- Drives a 1,500 W generator from a petrol engine on a mower.
- The engine's pulley has an SPA groove of 100 mm pitch diameter and turns at 3,600 rpm. The generator needs 4,500 rpm and about 4 N m.
- Datum: the shoulder on the generator's shaft, 25 mm across. The belt's middle is 16 mm out from it.
- Shaft beyond the shoulder: 19 mm, 21.5 long, 6 mm key to DIN 6885 (16 long, round ends), M8 thread in its end. A washer 32 across and 4 thick holds the pulley.
- A bracket passes 55 mm from the shaft's axis; the belt must come off between.
- Dust, and heat from the engine.
- 300 pieces a year.

The ratio fixes the pitch diameter: 100 × 3,600 / 4,500 = 80 mm. That is small for a plain SPA belt, so a notched XPA belt runs in the same groove.

I turn it from aluminium bar. Groove and bore are cut in one chucking, so the belt runs true, and then the keyway is broached. The key presses only 4,000 / 9.5 / (10 × 2.5) = 17 MPa.

- The rim is 85.6 mm across, 12 mm clear of the bracket, so the 10 mm belt can be lifted off.
- It is 18 mm wide, which leaves 2.6 mm beside the groove.
- A 7 mm hub puts the groove's middle 16 mm from the shoulder. Its end is a 31 mm nose.
- The outer face is recessed 3 mm for the washer. The bore is then 22 mm long, 0.5 more than the shaft, so the washer clamps the pulley.

The part in OpenSCAD (millimetres):

```openscad
// Generator pulley.

$fn = 180;
eps = 0.01;

LEAD_IN = 0.6;  // chamfer at the mouth of a keyed bore
GEN_SHAFT = 19;
GEN_PULLEY_D = 80;
PULLEY_W = 18;
GEN_PULLEY_HUB = 7;
GEN_PULLEY_RECESS = 3;
PULLEY_NOSE = 3.5;
PULLEY_NOSE_D = 31;  // its end bears on the shaft's 25 mm shoulder
GEN_KEY_W = 6;
GEN_KEY_HUB = 2.8;
BELT_W = 12.7;
BELT_TOP = 2.8;
GROOVE_ANGLE = 34;
GROOVE_DEPTH = 14;
GROOVE_FLOOR = BELT_W - 2 * GROOVE_DEPTH * tan(GROOVE_ANGLE / 2);

// The room in a hub for a shaft and its key, with a lead-in at z = 0.
module keyed_bore(diameter, width, depth, length) {
    translate([0, 0, -eps]) {
        cylinder(d = diameter, h = length + 2 * eps);
        cylinder(r1 = diameter / 2 + LEAD_IN + eps, r2 = diameter / 2, h = LEAD_IN + eps);
        translate([0, -width / 2, 0])
            cube([diameter / 2 + depth, width, length + 2 * eps]);
    }
}

pitch_d = GEN_PULLEY_D;
hub = GEN_PULLEY_HUB;
neck = 18;
recess = GEN_PULLEY_RECESS;

rim = pitch_d / 2 + BELT_TOP;
middle = hub + PULLEY_W / 2;
floor = GROOVE_FLOOR / 2;

difference() {
    rotate_extrude()
        polygon([
            [0, 0],
            [PULLEY_NOSE_D / 2, 0],
            [PULLEY_NOSE_D / 2, PULLEY_NOSE],
            [neck, PULLEY_NOSE],
            [neck, hub],
            [rim, hub],
            [rim, middle - BELT_W / 2],
            [rim - GROOVE_DEPTH, middle - floor],
            [rim - GROOVE_DEPTH, middle + floor],
            [rim, middle + BELT_W / 2],
            [rim, hub + PULLEY_W],
            [20, hub + PULLEY_W],
            [20, hub + PULLEY_W - recess],
            [0, hub + PULLEY_W - recess]
        ]);
    keyed_bore(GEN_SHAFT, GEN_KEY_W, GEN_KEY_HUB, hub + PULLEY_W);
}
```
